Two angular contact bearings, 20 × 32 × 7 mm with a contact angle of 25 degrees, carry the turning head of a surveying instrument. They sit back to back in a 32 mm bore, 23.4 mm deep from its shoulder to its edge, with 100 N of preload ground into their faces. Design the piece that keeps their outer rings apart. A cover plate on the bore's edge must press the stack by 0.1 mm, and a separate spacer of 23.5 mm outside diameter does the same job between the inner rings. The piece passes on the preload, the grip of that plate and about 50 N of weight. We need 3,000 a year.

The height follows from the stack: 23.4 + 0.1 - 2 × 7 = 9.5 mm. It puts the pressure lines 9.5 + 7 + 2 × 13 × tan 25° = 29 mm apart on the axis, which is what resists tilting.

Any difference in height between this ring and the inner one changes the preload directly. Both are therefore ground in one load and kept as a pair. Their absolute height matters too, as it sets the press of the plate. A bearing of this size may be 0.12 mm or more narrower than its nominal 7 mm, and two such bearings with 9.5 mm spacers would end 2 × 0.12 - 0.1 = 0.14 mm inside the bore, where the plate grips nothing. So the spacers are turned overlong and each pair is ground to 23.5 mm less the measured width of its own two bearings; the 9.5 mm drawn is the nominal height. I turn the ring from stainless tube. At 31.9 mm outside it drops into the bore with 0.05 mm all round, so the bearings locate and the spacer does not. A 28.5 mm bore clears the inner spacer by 2.5 mm and leaves a 1.7 mm wall. After 0.3 mm chamfers the end faces still have about 100 mm², so even 1,000 N presses with only 10 MPa.

The model, in CadQuery:

```python
"""Outer spacer."""

import cadquery as cq

LEAD_IN = 0.3
BEARING_GAP = 9.5

# a lead-in on every square outside corner
result = (
    cq.Workplane("XY")
    .circle(31.9 / 2)
    .circle(28.5 / 2)
    .extrude(BEARING_GAP)
    .edges("%CIRCLE")
    .chamfer(LEAD_IN)
)
```
